A walking toy needs 200,000 shoe uppers a year, two for each toy. Heights are from the floor; lengths are from the leg's centre line.
- Leg: ends in a channel 8 mm long and 7 wide that stands on the shoe's top at height 7. Two tongues, each 2.5 mm wide and 0.8 thick, point down from it, 3.6 mm ahead of and behind the centre line.
- Sole: a separate shallow tray closes the shoe from below. Inside it is 21.5 mm wide at the toe and 19 at the heel, and runs from 29.75 ahead to 16.75 behind. The upper rests in it at height 0.45 and is to be gripped all round by its rim.
- While the toy is wound its feet are held, and the leg pushes or pulls with up to 5 N.
- The toy's body passes above; stay under 10 mm.
- It should look like a shoe. Painted, for dry rooms.

The shoe is a hollow form with a flange, drawn from 0.25 mm DC01, trimmed, pierced and lacquered. The flange is what the sole's rim grips. It is trimmed 0.35 mm smaller than the tray all round, so that it drops in, and stands out 1.3 mm from the foot of the wall.

The top is level at 7 mm from the heel to about 5 mm ahead of the leg's centre line, enough for the 8 mm channel to stand flat. From there it slopes to under 4 mm at the toe, which gives the look of a shoe. The walls lean in by 8 degrees, so the part leaves the die easily.

Two slots, 2.8 × 1.0 mm, take the leg's tongues, which can be folded underneath before the sole goes on. The leg's 5 N is then shared by two places 7.2 mm apart.

CAD program (build123d, mm):

```python
"""Foot."""

from build123d import *

TIN = 0.25
REACH, PUNCH_DEPTH = 12, 1.5  # the drawn flange runs on this far past the sole's outline until it is trimmed, and the punches past the sheet
TAB_W = 2.5
SLOT_L, SLOT_PLAY = TAB_W + 0.3, 0.2
TOE_Y = -30
HEEL_Y = 17
TOE_W = 22
HEEL_W = 19.5
SOLE_R = 3.5
PANEL_H = 0.2
FLANGE_IN = 0.6
WALL_IN = 1.9
FOOT_H, TOE_H, INSTEP_Y, INSTEP_R, SHOE_R = 7, 3.5, -6, 10, 3
FOOT_EDGE, FOOT_DRAFT, FLANGE_R = 1.5, 8, 0.5
LEG_T = 0.8
FORK_W = 8
SIDES = (1, -1)


def both_sides(half):
    """Corners (x, y, radius) of the side toward +x, from the bottom up, and their mirror image."""
    return half + [(-x, y, r) for x, y, r in half[::-1] if x]


def rounded(corners):
    with BuildSketch() as face:
        Polygon(*[(x, y) for x, y, _ in corners], align=None)
        for x, y, r in corners:
            if r:
                fillet(face.vertices().sort_by_distance((x, y, 0))[0], r)
    return face.sketch


def grown(sketch, amount):
    with BuildSketch() as face:
        add(sketch)
        if amount:
            offset(amount=amount)
    return face.sketch


def window(centre, axis, width, height, r=0):
    """An opening that is punched along axis; width and height lie on the next two axes."""
    ways = [Axis.X.direction, Axis.Y.direction, Axis.Z.direction] * 2
    k = "XYZ".index(axis)
    with BuildSketch() as face:
        RectangleRounded(width, height, r) if r else Rectangle(width, height) if height else Circle(width / 2)
    return Plane(centre, x_dir=ways[k + 1], z_dir=ways[k]), face.sketch


def pierced(part, openings):
    punches = [Solid.extrude(plane.offset(-PUNCH_DEPTH) * outline.face(), 2 * PUNCH_DEPTH * plane.z_dir) for plane, outline in openings]
    with BuildPart() as piece:
        add(part)
        add(punches, mode=Mode.SUBTRACT)
    return piece.part


def shell(form, rim):
    """The sheet between the two faces of a drawn form, trimmed at z = rim."""
    with BuildPart() as part:
        add(form(0))
        add(form(TIN), mode=Mode.SUBTRACT)
        split(bisect_by=Plane.XY.offset(rim))
    return part.part


FLANGE_Z = PANEL_H + TIN
FOOT_OPENINGS = [window((0, side * (FORK_W - LEG_T) / 2, FOOT_H), "Z", SLOT_L, LEG_T + SLOT_PLAY) for side in SIDES]


def foot_outline(inset):
    return grown(rounded(both_sides([(TOE_W / 2, TOE_Y, SOLE_R), (HEEL_W / 2, HEEL_Y, SOLE_R)])), -inset)


def foot_form(inside):
    """The shoe on its flange, which runs on to the edge of the die."""
    flange, wall, corner = FLANGE_Z + TIN - inside, WALL_IN + inside, SHOE_R - inside
    with BuildPart() as shoe:
        with BuildSketch(Plane.XY.offset(flange)):
            add(rounded(both_sides([(TOE_W / 2 - wall, TOE_Y + wall, corner), (HEEL_W / 2 - wall, HEEL_Y - wall, corner)])))
        extrude(amount=FOOT_H, taper=FOOT_DRAFT)
        with BuildSketch(Plane.YZ):
            add(rounded([(TOE_Y, -1, 0), (HEEL_Y, -1, 0), (HEEL_Y, FOOT_H - inside, 0), (INSTEP_Y, FOOT_H - inside, INSTEP_R - inside), (TOE_Y, TOE_H - inside, 0)]))
        extrude(amount=TOE_W, both=True, mode=Mode.INTERSECT)
        top = [f for f in shoe.faces() if f.normal_at().Z > 0.9]
        fillet([e for f in top for e in f.edges() if sum(any(e.is_same(o) for o in g.edges()) for g in top) == 1], FOOT_EDGE - inside)
    with BuildPart() as form:
        add(shoe.part)
        with BuildSketch(Plane.XY.offset(flange)):
            add(foot_outline(-REACH))
        extrude(amount=-REACH)
        fillet(form.faces().filter_by(Plane.XY).sort_by(Axis.Z)[1].inner_wires()[0].edges(), FLANGE_R + inside)
    return form.part


with BuildPart() as part:
    add(pierced(shell(foot_form, FLANGE_Z), FOOT_OPENINGS))
    extrude(foot_outline(FLANGE_IN), FOOT_H + 1, mode=Mode.INTERSECT)

result = part.part
```
